In each pole of a 600 V switch, five steel plates split the arc as a blade swings up through their notches. Design the side piece that holds them; two stand 28 mm apart in each pole, 9,000 a year in all.

Heights are from the chamber's floor, lengths from the plates' middle. The plates are 30 mm long and 1.5 thick, at heights 51.5 to 67.5 in steps of 4. Each has two tabs a side, 5 mm wide and 16 apart, which come through the side piece and are spread over outside it; they are made for a 1.5 mm thickness. A cross rib on the floor, 4 wide and 16 high, stands 7 mm off the middle and should locate the pair. A hood closes the chamber at 78.5 mm.

The piece must insulate, and stand brief contact with the arc.

Vulcanised fibre insulates and gives off gas under an arc instead of melting, which helps to cool it. In 1.5 mm sheet it suits the plates' tabs, and a flat laser-cut piece needs no mould.

The side is 30 mm long, like the plates, and 78.3 high. It stands on the floor and stops 0.2 mm under the hood, which holds it down, so no screws are needed in the chamber.

A notch in its foot, 4.3 wide and 16.5 high, straddles the rib and fixes the chute lengthways, with 0.5 mm over the rib so that the foot, not the notch, carries it.

Ten slots of 5.2 x 1.7 take the tabs with 0.2 mm of play, tight enough for the spread tabs to hold. Between slots 2.3 mm of fibre remains. The top corners are rounded to 3 mm. Having no hand, the piece fits either side.

CAD program (OpenSCAD, mm):

```openscad
// Chute side. Stands on the chamber's floor, astride its rib; the hood holds it down.
// Drawn flat: x from the plates' middle, y up from 5.5 mm below the chamber's floor, which lies at FLOOR.

$fn = 96;

SHEET = 1.5;
FLOOR = 5.5;
ROOF = 84;
CHUTE_X = -165;
CHUTE_L = 30;
FIBRE = 1.5;
TAB = 5;
TAB_PITCH = 16;
PLATES_Z = [for (k = [0:4]) 57 + 4 * k];
// rib that the notch straddles; KEY_X counts from the same point as CHUTE_X, the plates' middle
KEY_X = -172;
KEY_W = 4;
KEY_H = 16;
// play: both together in the notch's width, PLAY alone in the slots and under the hood
RUN = 0.1;
PLAY = 0.2;
CORNER_R = 3;

module patch(x0, x1, y0, y1) {
    translate([min(x0, x1), min(y0, y1)])
        square([abs(x1 - x0), abs(y1 - y0)]);
}

module outline() {
    hull() {
        patch(-CHUTE_L / 2, CHUTE_L / 2, FLOOR, ROOF - PLAY - CORNER_R);
        for (x = [-1, 1] * (CHUTE_L / 2 - CORNER_R))
            translate([x, ROOF - PLAY - CORNER_R])
                circle(r = CORNER_R);
    }
}

module side() {
    linear_extrude(height = FIBRE, center = true)
        difference() {
            outline();
            translate([KEY_X - CHUTE_X, FLOOR])
                square([KEY_W + PLAY + RUN, 2 * KEY_H + 1], center = true);
            for (x = [-TAB_PITCH / 2, TAB_PITCH / 2], z = PLATES_Z)
                translate([x, z])
                    square([TAB + PLAY, SHEET + PLAY], center = true);
        }
}

side();
```
